At the front and rear of a vacuum lifting head, a crossbar carries a row of three suction cups; one design must serve both ends. The bar hangs under two seats, 340 mm to each side of the centre, each with one M10 thread facing down. The cups are at 0 and ±620 mm. Each hangs on an angle bracket on the bar's outward face, held by two M5 screws 40 mm apart, 30 mm above the bracket's shelf and 20 mm below the seats. The rear bar also carries a contact probe on the same kind of bracket, 430 mm to the right of the centre as seen from behind the head. A cup can pull with up to 960 N. The bar must come off from below. Eighty a year.

The outer cups overhang their seats by 280 mm, so the worst moment is 960 N x 0.28 m = 269 N m, right where the bar is drilled for its fixing. S235 tube of 50 x 50 x 5 mm sees about 35 MPa at that section.

Each M10 screw passes through an 18 mm hole in the lower wall, and its head clamps only the upper wall, through an 11 mm hole. A screw through both walls would squeeze the tube.

The bar is sawn to 1700 mm, so it runs 230 mm past the outer cups. The outward face has M5 pairs for the three cups and for the probe. The front bar is the same piece turned round, with the probe's pair unused. Five 18 mm holes are drilled in that face too. Sawing and drilling suit this volume.

The part in FreeCAD (millimetres):

```python
"""End cup bar. Its two screws pass through the lower wall and clamp the upper one.
It lies along z from one end, with its centre at z = 850; +y is up, and -x is the outward face."""

import FreeCAD as App
import Part
from FreeCAD import Vector

BOTH = (-1, 1)
CUP_TUBE = (50, 50, 5)  # w, h, wall
FRAME_X = 340
CUP_X = (-620, 0, 620)
CUP_Y = (-1200, -600, 0, 600, 1200)
PROBE = (-430, CUP_Y[-1])
BRACKET_Z = 1446
BRACKET_SCREW = (20, 30)
CUP_BAR_HALF = 850
CUP_BAR_Z = BRACKET_Z + CUP_TUBE[1] / 2
CUP_BAR_HOLES = (-690, -240, 90, 240, 690)


def centred(w, h, r, length):
    bar = Part.makeBox(w, h, length, Vector(-w / 2, -h / 2, 0))
    corners = [e for e in bar.Edges if e.BoundBox.ZLength > length / 2]
    return bar.makeFillet(r, corners)


def stock(section, length):
    """Stock section; a hollow one has corners of two walls' radius (EN 10219)."""
    w, h, wall = section
    return centred(w, h, 2 * wall, length).cut(centred(w - 2 * wall, h - 2 * wall, wall, length))


def in_face(section, face, d, spots):
    """Holes in one face of a section at (across, along) spots: through the wall of a tube."""
    w, h, wall = section
    nx, ny = {"+x": (1, 0), "-x": (-1, 0), "+y": (0, 1), "-y": (0, -1)}[face]
    return [
        Part.makeCylinder(d / 2, wall + 1, Vector(nx * w / 2, a, z) if nx else Vector(a, ny * h / 2, z), Vector(-nx, -ny, 0))
        for a, z in spots
    ]


def sawn(section, length, holes):
    """A length of stock along z, drilled."""
    return stock(section, length).cut(holes)


def bracket_holes(section, face, centre_z, places):
    across, up = BRACKET_SCREW
    return in_face(section, face, 5, [(BRACKET_Z + up - centre_z, z + s * across) for z in places for s in BOTH])


seats = [(0, CUP_BAR_HALF + s * FRAME_X) for s in BOTH]
screws = in_face(CUP_TUBE, "+y", 11, seats) + in_face(CUP_TUBE, "-y", 18, seats)
ports = in_face(CUP_TUBE, "-x", 18, [(0, CUP_BAR_HALF + x) for x in CUP_BAR_HOLES])

result = sawn(CUP_TUBE, 2 * CUP_BAR_HALF, screws + ports + bracket_holes(CUP_TUBE, "-x", CUP_BAR_Z, [CUP_BAR_HALF - x for x in (*CUP_X, PROBE[0])]))
Part.show(result)
```
